Two of these hold a plastic cargo liner above a robot's electronics. The liner's floor must lie 82 mm above the body's floor, which is the datum. That floor is 3 mm plastic with an opening 210 mm wide down the middle. Bolt strips on the floor begin 134 mm from the centre line. Cables cross under the part in both directions. One M5 screw, driven from inside the liner, comes down on the centre line and needs a thread. The cargo weighs 15 kg, spread over the liner's floor; the piece nearer its middle takes 88 N. It is damp down there at times. Yearly number: 100. The body's floor should get no more holes.

A bridge bent from one strip does the job with four bends and leaves the space below open for cables. I use 5052 sheet, 2 mm thick and 50 mm wide, laser-cut and folded with 2 mm inside radii. It needs no paint against damp.

The legs stand 224 mm apart inside, so they clear the 210 mm opening. The feet turn outward and end 132 mm from the centre, 2 mm short of the bolt strips. They give the glue a flat face on the floor.

The more loaded bearer takes 88 N. Spread over the span, that bends the top with 88 × 224 / 8 = 2,460 N mm. Across the nut's hole the section is 29 mm³, so the stress is 85 MPa. It would sag by up to 6 mm if the legs gave no help, which a liner can follow. Shocks are to be tested.

A 6.4 mm hole in the middle takes a clinch nut for the M5 screw.

CAD program (CadQuery, mm):

```python
"""Cargo bearer."""

import cadquery as cq

PAN_TOP = 297
PAN_T = 3
DECK_Z = PAN_TOP + PAN_T
BEARER_W = 50
BEARER_SPAN = 224
BEARER_T = 2
BEARER_FOOT = 20
SKIN = 3
CARGO_Z = 385
CLINCH = {4: (7.9, 2, 5.4), 5: (8.7, 2, 6.4), 6: (11, 4, 8.7)}  # body, its height, shank

x, high, foot = BEARER_SPAN / 2, CARGO_Z - DECK_Z - SKIN - BEARER_T, BEARER_SPAN / 2 + BEARER_FOOT
line = [(-foot, 0), (-x, 0), (-x, high), (x, high), (x, 0), (foot, 0)]
upper = [
    (foot, BEARER_T),
    (x + BEARER_T, BEARER_T),
    (x + BEARER_T, high + BEARER_T),
    (-x - BEARER_T, high + BEARER_T),
    (-x - BEARER_T, BEARER_T),
    (-foot, BEARER_T),
]
bearer = cq.Workplane("XZ").polyline(line + upper).close().extrude(BEARER_W / 2, both=True)

# Insides of the bends
bearer = (
    bearer.edges("|Y")
    .filter(lambda e: abs(e.Center().x) < foot - 1 and BEARER_T / 2 < e.Center().z < high + BEARER_T / 2)
    .fillet(BEARER_T)
)
# Outsides of the bends
bearer = (
    bearer.edges("|Y")
    .filter(lambda e: abs(e.Center().x) < foot - 1 and not BEARER_T / 2 < e.Center().z < high + BEARER_T / 2)
    .fillet(2 * BEARER_T)
)

result = bearer.faces(">Z").workplane(origin=(0, 0, 0)).hole(CLINCH[5][2])
```
